The lifting platform of a couch has a sideways slide. This end wall, one of two alike, carries one of its rails on the outer face.

Datum: middle of the lower edge.

- It stands on a flat plate and is welded to it, and to two side members, 25 mm thick, that butt on its inner face from x 210 to 235 on each side.
- Rail: size 30, centre line 31 mm up, seven M8 screws at 80 mm pitch about the middle, 16 mm into the wall.
- The two rails must lie parallel after welding.
- A sheet cover leaves 550 mm between its sides and 55 mm of height.
- Load: up to 8 kN down from one carriage, anywhere within 250 mm of the middle.
- An earth lead with an M6 screw ends on the inner face.
- 200 a year.

With the carriage in the middle, the wall is a beam between the side members: 8,000 × 420 / 4 = 840 N m. Even without its ledge, a section 20 mm thick and 55 mm high, less a screw hole, sees 84 MPa and bends 0.21 mm. The load hangs outside the wall and adds some twist, which the flat plate below helps to take. The stress is low enough for plain S235.

On a plain face only the grip of its screws would hold the rail up. An M8 of class 8.8 clamps with about 17 kN and, at a friction of 0.15, holds 2.6 kN. With the carriage 250 mm out, the last screw, at 240 mm, would have to hold 8 × 90 / 80 = 9 kN, and the rail would slip down by the 0.5 mm play in its holes. It therefore rests on a ledge along the foot of the outer face, 17 mm high and 5 mm proud, and is pressed down on it while its screws are tightened. The ledge ends 24.5 mm beyond the middle of a carriage that is 250 mm out. If only 49 mm of it bear there, 4 mm deep, it sees 8,000 / (49 × 4) = 41 MPa. The carriage runs 7.5 mm off the rail's face and clears the ledge by 2.5 mm.

The height fills what the cover leaves. The length of 549 mm gives the sheet 0.5 mm at each end, and the two top corners are rounded by 4 mm to clear its bends.

Welding pulls such a wall out of flat. The blank is therefore laser cut from 25 mm plate, and once the platform is welded the rail's face is machined 5 mm deep, together with the top of the ledge. The ledge's front stays as rolled. The carriage, 60 mm wide, passes 31 − 30 = 1 mm above the flat plate, where a common fillet weld along the ledge's foot would touch it. The foot is therefore bevelled before welding, and the weld laid in the bevel stands out by 2 mm at most. Then the seven M8 holes are drilled in a jig that rests on the ledge, and tapped through.

The M6 earth hole is blind. It lies 40 mm from the middle, halfway between two rail screws.

The part in CadQuery (millimetres):

```python
"""Platform end. Both are faced after welding, so that their rails lie parallel.

The datum, the middle of the lower edge, lies at x 0, z 543 here; the rail's face is at y -800, the ledge's front at y -795, the inner face at y -820.
"""

import cadquery as cq

SHEET = 2
TAG_T = 1
GUIDE_W, GUIDE_D, GUIDE_PITCH = 28, 8, 80
LIP_Z = 531
LIP_T = 12
PLATFORM_HALF = 277
PLATFORM_Y = -800
PLATFORM_Z = 600
PLATFORM_END_T = 20
CROSS_RAIL_Z = 574
RAIL_LEDGE_T = 5  # the rail rests on a ledge that stands this proud of its face
EARTH_D, EARTH_PITCH, EARTH_LENGTH = 6, 1, 10

width = 2 * (PLATFORM_HALF - SHEET - 0.5)
bottom = LIP_Z + LIP_T
inner = PLATFORM_Y - PLATFORM_END_T

end = (
    cq.Workplane("XY", origin=(0, inner, bottom))
    .box(width, PLATFORM_END_T, PLATFORM_Z - SHEET - bottom, centered=(True, False, False))
    .edges("|Y and >Z")
    .fillet(4)
)

ledge = cq.Workplane("XY", origin=(0, PLATFORM_Y, bottom)).box(
    width, RAIL_LEDGE_T, CROSS_RAIL_Z - GUIDE_W / 2 - bottom, centered=(True, False, False)
)
end = end.union(ledge)

# Rail screws, tapped right through the plate
rail_holes = (
    cq.Workplane("XZ", origin=(0, PLATFORM_Y, CROSS_RAIL_Z))
    .rarray(GUIDE_PITCH, 1, 7, 1)
    .circle(GUIDE_D / 2)
    .extrude(PLATFORM_END_T)
)
end = end.cut(rail_holes)

# Earth screw, drilled two pitches past the thread from the inner face
earth = cq.Workplane("XZ", origin=(40, inner, 586))
thread_depth = EARTH_LENGTH + 2 * EARTH_PITCH - TAG_T
end = end.cut(earth.circle(EARTH_D / 2).extrude(-thread_depth))
end = end.cut(earth.circle((EARTH_D - EARTH_PITCH) / 2).extrude(-(thread_depth + 2 * EARTH_PITCH)))

result = end
```
